- A moulded PA6 knob needs a core to drive the adjusting screw of a gas regulator. Design that core.
- Datum: upper face of the lower of two M10 × 1 nuts, on the screw's axis. The upper nut starts at height 6. Both are 16 mm across flats, and clamp the core hard between them for years.
- Screw: M10, with two flats 8 mm apart that run past the core at both ends.
- Knob: its hub is 26.4 mm across and 6 mm high, flush with the core at both ends. Leave at least 2 mm of plastic round the core.
- Loads: 2 N m in normal use and 5 N m against the end stops, both ways; users also pull and push on the knob.
- Dry, outside the gas, -20 to 65 °C.
- 4,000 a year.

Clamped directly between the nuts, plastic would creep and let the knob work loose. A brass core takes the clamping instead, and the knob is moulded round it. C360 cuts and broaches easily, and nothing here touches the gas.

The core starts as 19.05 mm hexagon bar, sawn to 6 mm. Both ends are turned round to 18 mm over 1 mm. The 4 mm of hexagon left between them keeps the plastic from slipping round, and the plastic over its two shoulders keeps the core from pulling out either way. The corners measure 22 mm, which leaves about 2.2 mm of hub outside them.

A slot of 10.2 × 8.1 mm goes right through, so it can be broached. It slides over the screw with 0.1 mm of play on the flats. These are 6 mm wide, so 5 N m presses on their edges with 5000 / 6 = 830 N, which brass bears better than PA6.

The part in CadQuery (millimetres):

```python
"""Knob insert."""

import math

import cadquery as cq

PLAY = 0.1
SCREW_M = 10
SCREW_AF = 8
INSERT_AF, INSERT_H, INSERT_D, INSERT_END = 19.05, 6, 18, 1
SLOT_L, SLOT_W, SLOT_R = SCREW_M + 2 * PLAY, SCREW_AF + PLAY, 2


def hexagon(across_flats, height):
    across_corners = across_flats / math.cos(math.pi / 6)
    return cq.Workplane("XY").polygon(6, across_corners).extrude(height)


def insert_outside():
    """A hexagon between two round ends, so that the plastic holds it against turning and pulling."""
    middle = hexagon(INSERT_AF, INSERT_H - 2 * INSERT_END).translate((0, 0, INSERT_END))
    return cq.Workplane("XY").circle(INSERT_D / 2).extrude(INSERT_H).union(middle)


slot = cq.Workplane("XY").rect(SLOT_L, SLOT_W).extrude(INSERT_H).edges("|Z").fillet(SLOT_R)

result = insert_outside().cut(slot)
```
